This fitting holds the top of a landing leg under the body of a spraying drone. The datum is the point where the leg's axis meets the body's flat underside, with x pointing outward and y toward the other leg on the same side, both level. The leg is a 20 mm aluminium tube that leans 19 degrees outward on its way down and ends 10 mm short of the datum along its axis. The body offers four M4 threaded inserts, 8 mm deep, at x, y = (-8.1, 24.6), (12.9, 19.4), (-12.1, -24.0) and (-27.1, -8.4) mm. This face is the roof of a recess 13 mm deep, whose side walls pass 15 mm from the nearest inserts. A hard landing pushes the foot up with 400 N, 138 mm outboard of the datum. In flight the tank and the batteries hang from the four legs, some 16 kg when full. Their weight lies nearly 20 mm ahead of the middle between the front and rear legs, which stand 130 mm apart, so each front leg pulls down on its fitting with about 50 N, and with 100 N at twice the weight in thrust. Legs must be replaceable in the field. The fitting is wetted with pesticide and hosed down; 6,000 are needed a year.

The landing tips the fitting with 400 N x 138 mm = 55 N m. It presses the flange's outer edge on the body and pulls the inner edge away. Tipping about an edge some 17 mm out, the innermost screw sees about 0.6 kN, which is to be tested in the inserts.

The shape leans, has ribs and is needed 6,000 times a year, so it is moulded in PA6-GF30. A 4.4 mm flange lies flat on the body. Three gussets run from the tube to its inner part, where the pull is, with 1 mm radii at their roots.

The tube is 25 mm outside and 48 mm long, and a step in its bore stops the leg at 10 mm, so 38 mm of it stand in the socket. A 1.6 mm slit up the lowest 34 mm of the outer side and two M3 screws across it, with their nuts in pockets, pinch the leg and let it go again. In flight this pinch alone keeps the leg from sliding out under 100 N. Tightened to 0.5 N m beyond the lock nut's own drag, each screw pulls with 0.5 N m / (0.2 x 3 mm) = 0.8 kN, and at a friction of 0.15 the two hold about 2 x 1.6 kN x 0.15 = 0.5 kN, which is enough even if the plastic creeps and half of it is lost.

The model, in CadQuery:

```python
"""Leg socket left. The origin is the datum, but z runs up the leg, 19 degrees off upright. Its mirror image, the right socket, is built first."""

import math
import cadquery as cq

ARMS = 6
ARM_STEP = 360 // ARMS
ARM_Z = 440  # plane of the arms above the floor
M3_CLEAR = 3.4
M4_CLEAR = 4.5
M3_POCKET = 5.7  # across the flats of a nut pocket
CORNER_R = 1
STRIP = 24  # half the width of the straight strip of the body that holds each rotor arm
WEB_RINGS = (14, 50, 76, 100)  # cross ribs between two strips, along their edges
LEG_PAD_Z = -27
LEG_D = 20
LEG_LEAN = 19
LEG_Y = 65
SKID_X = 254
SKID_Z = 12.8
FITTING_D, SLIT, EAR_R, EAR_D, EAR_W, EAR_NUT = 25, 1.6, 15.5, 9.4, 7, 4
LEG_HEAD = 10
SOCKET_L, SOCKET_EARS, SOCKET_FLANGE = 48, (-26, -42), 4.4
SOCKET_GUSSETS, GUSSET_END = [(140, 29), (186, 24), (225, 22.5)], -30  # heading and reach on the flange; where they run out on the tube
LEAN = math.radians(LEG_LEAN)
LEG_SPAN = (ARM_Z + LEG_PAD_Z - SKID_Z) / math.cos(LEAN)
Y = cq.Vector(0, 1, 0)
Z = cq.Vector(0, 0, 1)


def tan(angle):
    return math.tan(math.radians(angle))


def polar(r, angle, z=0):
    return cq.Vector(r * math.cos(math.radians(angle)), r * math.sin(math.radians(angle)), z)


def inset(corners, by):
    """An anticlockwise outline with each side moved inward."""
    corners = [cq.Vector(c) for c in corners]
    normals = [Z.cross((b - a).normalized()) for a, b in zip(corners, corners[1:] + corners[:1])]
    return [c + (m + n) * (by / (1 + m.dot(n))) for c, m, n in zip(corners, normals[-1:] + normals, normals)]


def outline(corners):
    return cq.Face.makeFromWires(cq.Wire.makePolygon([cq.Vector(c) for c in corners], close=True))


def flat_sided(loops):
    """A solid through loops of corners, whose sides are parallel from one loop to the next."""
    sides = [[a[i - 1], a[i], b[i], b[i - 1]] for a, b in zip(loops, loops[1:]) for i in range(len(a))]
    return cq.Solid.makeSolid(cq.Shell.makeShell([outline(face) for face in [loops[0], *sides, loops[-1]]]))


def is_hollow(edge, solid):
    """Whether a solid's faces turn by more than 35 degrees at an edge, in a hollow corner."""
    middle = edge.positionAt(0.5)
    normals = [face.normalAt(middle) for face in edge.ancestors(solid, "Face").Faces()]
    a, b = normals[0], normals[-1]
    return math.degrees(a.getAngle(b)) > 35 and solid.isInside(middle + (a - b) * 0.02)


def web_point(ring_at, share):
    """A crossing of the body's web of ribs between the strips of two neighbouring rotor arms, from the body's centre."""
    return polar(2 * STRIP, ARM_STEP / 2) + polar(ring_at * (1 - share), 0) + polar(ring_at * share, ARM_STEP)


LEG_SCREWS = [web_point(ring_at, share) for ring_at in WEB_RINGS[2:] for share in (0.25, 0.75)]

# the product's upright, seen from a leg
LEVEL = cq.Plane(
    origin=(0, 0, 0),
    xDir=(math.cos(LEAN), 0, -math.sin(LEAN)),
    normal=(math.sin(LEAN), 0, math.cos(LEAN)),
)
LEG_TOP_X = SKID_X - LEG_SPAN * math.sin(LEAN)
SOCKET_SCREWS = [at - cq.Vector(LEG_TOP_X, LEG_Y, 0) for at in LEG_SCREWS]


def half_ear(z):
    """Half of an ear for a screw across the slit, on one side of it."""
    boss = cq.Solid.makeCone(EAR_D / 2, EAR_D / 2 - EAR_W * tan(1), EAR_W, cq.Vector(EAR_R, 0, z), Y)
    # a web ties each ear to the tube
    web = [(0.3 - EAR_D / 2, 0), (-EAR_D / 2 - 1, -7), (EAR_D / 2 + 1, -7), (EAR_D / 2 - 0.3, 0)]
    return (
        cq.Workplane("ZX", origin=(EAR_R, 0, z))
        .polyline(web)
        .close()
        .extrude(EAR_NUT - 0.2, taper=1)
        .union(cq.Workplane(obj=boss))
    )


def gusset(angle, reach):
    """A rib from the socket's tube to the edge of its flange."""
    tip = LEVEL.toWorldCoords(polar(reach, angle, 1 - SOCKET_FLANGE))
    ends = [(math.hypot(tip.x, tip.y), 1.6, tip.z), (FITTING_D / 2 + 1.6, 1, GUSSET_END)]
    rib = flat_sided(
        [[(LEG_D / 2, -half, z), (r, -half, z), (r, half, z), (LEG_D / 2, half, z)] for r, half, z in ends]
    )
    return rib.rotate(cq.Vector(0, 0, 0), Z, math.degrees(math.atan2(tip.y, tip.x)))


def leg_socket_moulding():
    # tube and gussets, cut off level
    tube_l = SOCKET_L + 8
    tube = cq.Solid.makeCone(
        FITTING_D / 2, FITTING_D / 2 + tube_l * tan(1), tube_l, cq.Vector(0, 0, -SOCKET_L), Z
    ).rotate(cq.Vector(0, 0, 0), Z, 20)
    socket = cq.Workplane(obj=tube)
    for rib in SOCKET_GUSSETS:
        socket = socket.union(cq.Workplane(obj=gusset(*rib)))
    socket = socket.cut(cq.Workplane(LEVEL).rect(150, 150).extrude(75))

    # flange, with its edges along the leg
    inner_near, inner_far, outer_near, outer_far = SOCKET_SCREWS
    flange = outline(inset([inner_near, outer_near, (10, 7, 0), outer_far, inner_far], -5.5))
    flange = flange.fillet2D(5, flange.Vertices()).moved(cq.Location(LEVEL))
    flange = cq.Solid.extrudeLinear(flange, cq.Vector(0, 0, -SOCKET_FLANGE / math.cos(LEAN)))
    socket = socket.union(cq.Workplane(obj=flange))

    solid = socket.solids().val()
    socket = socket.edges().filter(lambda edge: is_hollow(edge, solid)).fillet(CORNER_R)

    # ears for screws across the slit, with the nut's pocket on the far side
    for z in SOCKET_EARS:
        ear = half_ear(z)
        socket = socket.union(ear).union(ear.mirror("XZ"))
    ear_side = cq.Workplane("ZX", origin=(EAR_R, -EAR_W, 0))
    ear_points = [(z, 0) for z in SOCKET_EARS]
    socket = socket.cut(ear_side.pushPoints(ear_points).circle(M3_CLEAR / 2).extrude(2 * EAR_W))
    for z in SOCKET_EARS:
        pocket = (
            cq.Workplane("ZX", origin=(EAR_R, -EAR_W, z))
            .polygon(6, (M3_POCKET + 0.1) / math.cos(math.radians(30)))
            .extrude(EAR_W - EAR_NUT, taper=1)
        )
        socket = socket.cut(pocket)

    # bore for the leg, as (diameter, position along the axis)
    profile = [
        (0, -SOCKET_L),
        (LEG_D + 1.2, -SOCKET_L),
        (LEG_D, 0.6 - SOCKET_L),
        (LEG_D, -LEG_HEAD),
        (LEG_D - 1.4, -LEG_HEAD),
        (LEG_D - 1, 8),
        (0, 8),
    ]
    bore = cq.Workplane("XZ").polyline([(d / 2, s) for d, s in profile]).close().revolve(360, (0, 0, 0), (0, 1, 0))
    slit = cq.Workplane("XY", origin=(EAR_R, 0, -SOCKET_L)).box(
        EAR_R, SLIT, SOCKET_L - 14, centered=(True, True, False)
    )
    return socket.cut(bore).cut(slit)


def make_leg_socket_right():
    screws = cq.Workplane(LEVEL).pushPoints(SOCKET_SCREWS).circle(M4_CLEAR / 2).extrude(-SOCKET_FLANGE)
    return leg_socket_moulding().cut(screws)


def make_leg_socket_left():
    return make_leg_socket_right().mirror("XZ")


result = make_leg_socket_left()
```
